- Covers the seam between two vessel doors from inside, so that a thin plastic bag can't be pinched there.
- Datum: vessel axis and base; angles from the seam, negative to the left.
- Both doors: inner radius 101.5 mm, outer 107.5 mm, lower edge 137 mm up.
- It is fixed to the left door by two M4 studs at -9.5°, 241 and 315 mm high. Nothing may stand proud on the bag's side.
- A tube port in the seam begins 346 mm up and must stay open.
- The left door turns on a pin 111 mm to the left of the axis. Nothing on it may swing wider than the door's own outer edge, as a bar stands close in front.
- The right door opens first.
- Bag pressure up to 40 mbar.
- 150 per year.

How far the strip may reach past the seam is set by the swing. The door's outer edge turns at √(111² + 107.5²) = 154.5 mm from the pin. A strip that ends 3° past the seam turns at 154.3 mm; at 4° it would already reach 155.5 mm. So it ends at 3°, which still covers 5.3 mm of the other door.

To the left it runs to -15°, well past the studs. It starts level with the doors' lower edge and stops at 340 mm, 6 mm below the port.

It is 1.5 mm stainless sheet, laser-cut and rolled to lie against the doors. That is thin enough for the bag to pass over. The four corners are rounded to 8 mm, and the studs are pressed flush into two 4 mm holes.

The model, in FreeCAD:

```python
"""Door lap."""

import math
import FreeCAD as App
import Part
from FreeCAD import Vector

STUD_HOLE = 4
BORE_R = 101.5
SHOULDER_R = 8
DOOR_LOW = 137
LAP_T, LAP_FROM, LAP_TO, LAP_TOP = 1.5, -15, 3, 340  # its free edge swings inside the door's own circle, clear of the crossbar
LAP_SCREWS = [(-9.5, 241), (-9.5, 315)]


def sin(a):
    return math.sin(math.radians(a))


def cos(a):
    return math.cos(math.radians(a))


def around(r, a, z):
    return Vector(r * sin(a), -r * cos(a), z)


def sector(r0, r1, a0, a1, z):
    """Plan of a curved wall, at the height z."""
    middle = (a0 + a1) / 2
    inner = Part.Arc(around(r0, a0, z), around(r0, middle, z), around(r0, a1, z))
    end = Part.LineSegment(around(r0, a1, z), around(r1, a1, z))
    outer = Part.Arc(around(r1, a1, z), around(r1, middle, z), around(r1, a0, z))
    start = Part.LineSegment(around(r1, a0, z), around(r0, a0, z))
    return Part.Face(Part.Wire([c.toShape() for c in (inner, end, outer, start)]))


# thin, tumbled and on flush studs, to spare the bag
lap = sector(BORE_R - LAP_T, BORE_R, LAP_FROM, LAP_TO, DOOR_LOW).extrude(Vector(0, 0, LAP_TOP - DOOR_LOW))

# the short radial edges at the four corners
corners = [e for e in lap.Edges if abs(e.Length - LAP_T) < 0.01]
lap = lap.makeFillet(SHOULDER_R, corners)

for a, z in LAP_SCREWS:
    lap = lap.cut(Part.makeCylinder(STUD_HOLE / 2, LAP_T + 2, around(BORE_R - LAP_T - 1, a, z), around(1, a, 0)))

result = lap
Part.show(result)
```
